- Hand grip for the T-handle of a trailer dolly, two to each: 60,000 a year.
- Datum: the middle of the crossbar, a painted steel tube of 22 mm outside diameter with open ends 108 mm out.
- A 30 mm square upright is welded across the middle, so its sides are 15 mm out. The weld bead must stay clear.
- The hand pushes, pulls and twists, with up to 200 N on each grip.
- It must stay on without glue, and keep rain out of the tube's end.
- Sun, rain and frost.

EPDM rubber stands sun and frost and stretches enough to hold by itself. The bore is moulded at 20.4 mm, so it stretches 8 % over the 22 mm bar.

The grip starts 19 mm from the middle, 4 mm clear of the upright for the weld. It covers 89 mm of bar, and its closed, rounded nose goes 11 mm beyond, which caps the tube. The whole is 100 mm long, about a palm's width.

The outside is a barrel, 25 mm at the mouth and 29 mm at the middle, to fill the hand. The wall is 2.3 mm at its thinnest, so a bead round the mouth thickens the edge that is pulled over the bar.

It is injection moulded in two halves that part along the axis, over a core that draws out of the open end.

The model, in CadQuery:

```python
"""Grip. The origin is the centre of its mouth, 19 mm out from the crossbar's middle; z runs outward along the bar to the nose."""

import cadquery as cq

BAR_D = 22
BAR_L = 216
GRIP_FROM, GRIP_L, GRIP_D, GRIP_END_D, GRIP_BEAD = 19, 100, 29, 25, 4
GRIP_BORE = BAR_D - 1.6  # as moulded; it is stretched over the bar
GRIP_DEPTH = BAR_L / 2 - GRIP_FROM

neck, nose = GRIP_END_D / 2, GRIP_L - GRIP_DEPTH
crown = neck - nose / 2  # radius of the domed tip, which is 1 high
crown_r = (crown**2 + 1) / 2
crown_mid = (crown / 2, GRIP_L - crown_r + (crown_r**2 - (crown / 2) ** 2) ** 0.5)

result = (
    cq.Workplane("XZ")
    .moveTo(0, GRIP_DEPTH)
    .lineTo(GRIP_BORE / 2, GRIP_DEPTH)
    .lineTo(GRIP_BORE / 2, 0)
    .lineTo(neck, 0)
    .threePointArc((neck + 0.45 * GRIP_BEAD, GRIP_BEAD / 2), (neck, GRIP_BEAD))
    .threePointArc((GRIP_D / 2, GRIP_L / 2), (neck + 0.5, GRIP_DEPTH))
    .tangentArcPoint((crown, GRIP_L - 1), relative=False)
    .threePointArc(crown_mid, (0, GRIP_L))
    .close()
    .revolve(360, (0, 0), (0, 1))
)
```
